Everything in a drone's battery box hangs from this plate. Datum: centre of its underside. Four M4 posts hold it from above at (±36, ±86) mm. Two packs hang below, each 186 × 80 × 55 mm along x, y and z and 1.75 kg, centred at y = ±86, with 5 mm of foam above them. They must come off by hand, and stay put at 2 g. M3 screws take a power board on a 55 × 75 mm rectangle round (−55, 0), and a regulator at (30, 26) and (74, 26); a radio is taped on round (50, −28). Leads pass a central 35 mm grommet. A key socket faces +x: its flange lies against your piece at x = 94, 24 mm below the plate, with 11 mm barrels at y = ±8 and M3 screws at y = ±19. The box leaves 196 × 276 mm, corners 30, from 1.5 mm below the datum down; the rounding under its roof narrows that to 192 × 272 mm, corners 28, at 1.5 mm above the datum. Ten a year.

The posts stand on the packs' centre lines, so each pack balances on them. Its straps pull 40 mm to either side: at 2 g that is 8.6 N on each half of a rib, or 343 N mm, and 46 MPa across the post hole, a quarter of what 5052-H32 yields at. So 1.5 mm sheet will do, if its long edges are folded. I choose 5052, which bends round a 1.5 mm inside radius without cracking. At ten a year it is laser-cut flat and bent twice.

The folds are 14 mm deep and do a second job. Their inner faces are 188 mm apart, 1 mm clear of each end of a pack, and overlap it by 9 mm below the foam, so the packs can't slide endways. Straps through 25 × 3 mm slots beside each pack hold it up, and open by hand.

One fold runs on into a tongue, 56 mm wide and 35 deep, for the key socket. That saves a bracket.

Windows over the packs and the power board take out mass and leave 24 mm ribs through the post holes. The ends narrow to 152 mm to clear the box's round corners.

The model, in build123d:

```python
"""Battery plate. Carries all that is in the box. Its folded edges stiffen it, and guide and stop the packs at their ends"""

from build123d import *

PLATE_T = 1.5  # thickness of the sheet
M3_HOLE, M4_HOLE = 3.2, 4.3
GROMMET_HOLE = 35
HANGER_PITCH = (72, 172)
TRAY_X, TRAY_Y, TRAY_END, TRAY_CORNER = 185, 266, 152, 4  # between the bends, overall, and across its ends
TRAY_WINDOW_L, TRAY_RIB, TRAY_RIM, BOARD_WINDOW = 46, 24, 6.5, (40, 56)
FOLD_L, FOLD_H, FOLD_R, TONGUE_W, TONGUE_H = 216, 14, 1.5, 56, 35
BATTERY = (186, 80, 55)
BATTERY_Y = HANGER_PITCH[1] / 2
STRAP_PITCH = 120
STRAP_SLOT = (25, 3)
POWER_HOLES = (55, 75)
POWER_X = -55
REGULATOR_AT = (52, 26)
REGULATOR_SCREW_PITCH = 44
KEY_DROP = 24
KEY_PITCH = 16
KEY_BARREL_D = 11
KEY_SCREW_PITCH = 38


def grid(x, y):
    return [(i * x / 2, j * y / 2) for i in (-1, 1) for j in (-1, 1)]


POWER_POSTS = [(POWER_X + x, y) for x, y in grid(*POWER_HOLES)]
REGULATOR_SCREWS = [(REGULATOR_AT[0] + side * REGULATOR_SCREW_PITCH / 2, REGULATOR_AT[1]) for side in (-1, 1)]


def tray_outline():
    """The battery plate between its two bends."""
    rib = HANGER_PITCH[0] / 2
    inner, outer = rib + TRAY_RIB / 2, TRAY_X / 2 - TRAY_RIM
    with BuildSketch(mode=Mode.PRIVATE) as outline:
        with PolarLocations(0, 2):
            Polygon((-TRAY_X / 2, 0), (TRAY_X / 2, 0), (TRAY_X / 2, FOLD_L / 2), (TRAY_END / 2, TRAY_Y / 2),
                    (-TRAY_END / 2, TRAY_Y / 2), (-TRAY_X / 2, FOLD_L / 2), align=None)
        fillet([v for v in outline.vertices() if abs(v.Y) > FOLD_L / 2 + 1], TRAY_CORNER)
        Circle(GROMMET_HOLE / 2, mode=Mode.SUBTRACT)
        with Locations((POWER_X, 0)):
            RectangleRounded(*BOARD_WINDOW, 2 * TRAY_CORNER, mode=Mode.SUBTRACT)
        with Locations((0, BATTERY_Y), (0, -BATTERY_Y)):
            RectangleRounded(2 * rib - TRAY_RIB, TRAY_WINDOW_L, 2 * TRAY_CORNER, mode=Mode.SUBTRACT)
            with GridLocations(inner + outer, 0, 2, 1):
                RectangleRounded(outer - inner, TRAY_WINDOW_L, 2 * TRAY_CORNER, mode=Mode.SUBTRACT)
            with GridLocations(STRAP_PITCH, BATTERY[1] + STRAP_SLOT[1], 2, 2):
                SlotOverall(*STRAP_SLOT, mode=Mode.SUBTRACT)
        with GridLocations(*HANGER_PITCH, 2, 2):
            Circle(M4_HOLE / 2, mode=Mode.SUBTRACT)
        with Locations(*POWER_POSTS, *REGULATOR_SCREWS):
            Circle(M3_HOLE / 2, mode=Mode.SUBTRACT)
    return outline.sketch


def fold_outline(tongue):
    """A folded edge below its bend, with the plate's underside at y = 0. One has the tongue for the key socket."""
    with BuildSketch(mode=Mode.PRIVATE) as outline:
        with Locations((0, -FOLD_R)):
            Rectangle(FOLD_L, FOLD_H - FOLD_R, align=(Align.CENTER, Align.MAX))
            if tongue:
                Rectangle(TONGUE_W, TONGUE_H - FOLD_R, align=(Align.CENTER, Align.MAX))
        fillet([v for v in outline.vertices() if v.Y < -2 * FOLD_R], TRAY_CORNER)
        if tongue:
            for pitch, diameter in ((KEY_PITCH, KEY_BARREL_D + 0.5), (KEY_SCREW_PITCH, M3_HOLE)):
                with Locations((0, -KEY_DROP)), GridLocations(pitch, 0, 2, 1):
                    Circle(diameter / 2, mode=Mode.SUBTRACT)
    return outline.sketch


with BuildPart() as plate:
    extrude(tray_outline(), amount=PLATE_T, dir=(0, 0, 1))
    for side in (1, -1):
        with BuildSketch(Plane((side * TRAY_X / 2, 0, -FOLD_R), x_dir=(side, 0, 0), z_dir=(0, -side, 0))):
            Circle(FOLD_R + PLATE_T)
            Circle(FOLD_R, mode=Mode.SUBTRACT)
            Rectangle(FOLD_H, FOLD_H, align=(Align.MIN, Align.MIN), mode=Mode.INTERSECT)
        extrude(amount=FOLD_L / 2, both=True)
        with BuildSketch(Plane((side * (TRAY_X / 2 + FOLD_R), 0, 0), x_dir=(0, side, 0), z_dir=(side, 0, 0))):
            add(fold_outline(tongue=side > 0))
        extrude(amount=PLATE_T)

result = plate.part
```
